- Beside a palletizer's control cabinet stands an open bin for spilt cement. Its long walls and its floor are wanted here.
- Without its end walls and rim, the bin is 590 mm long, 270 wide and 480 high outside. It stands on the floor.
- Flat end walls, 270 x 480 and 2 thick, lie against both ends from outside and close it, which makes it 594 long. A flat rim lies on the top edges.
- Contents: up to 75 litres of cement, about 100 kg, shovelled out by hand.
- No gap may let powder through, and corners inside should not trap it.
- Damp sheds, so it is painted.
- 20 bins a year.

A single U would need walls of 480 on a floor of 270, and the first wall would strike the brake's punch or ram as the second is bent. Splitting it along the middle of the floor leaves two equal L-shaped pieces with one bend each, which any brake can make.

Each has a wall 480 high and half the floor, 135 wide, and is 590 long. The seam lies flat on the ground, where the floor carries the cement's weight, and is welded tight.

I use 2 mm DC01: it bends cleanly to an inside radius of 2, welds well and withstands a shovel. The bend leaves no sharp corner or seam at the foot of the wall.

The blank is a plain rectangle without holes.

The model, in build123d:

```python
"""Box trough. Half of the open box before the cabinet, a bin for spilt cement."""

from build123d import *

Z = Vector(0, 0, 1)
SHEET = 2
BIN = (590, 270, 480)
BIN_HALF = [(-BIN[1] / 2, BIN[2]), (-BIN[1] / 2, 0), (0, 0)]


def folded_section(corners, thickness, plane=Plane.YZ):
    """Section of a sheet bent to the left at each of its outside corners, with an inside radius of one thickness."""
    outer = [Vector(*corner) for corner in corners]
    normals = [Z.cross(b - a).normalized() for a, b in zip(outer, outer[1:])]
    inner = [p + (m + n) * (thickness / (1 + m.dot(n))) for p, m, n in zip(outer, normals[:1] + normals, normals + normals[-1:])]
    with BuildSketch(plane) as section:
        with BuildLine():
            FilletPolyline(*outer, radius=2 * thickness)
            FilletPolyline(*inner, radius=thickness)
            Line(outer[0], inner[0])
            Line(outer[-1], inner[-1])
        make_face()
    return section.sketch


with BuildPart() as body:
    extrude(folded_section(BIN_HALF, SHEET), amount=BIN[0] / 2, both=True)

result = body.part
```
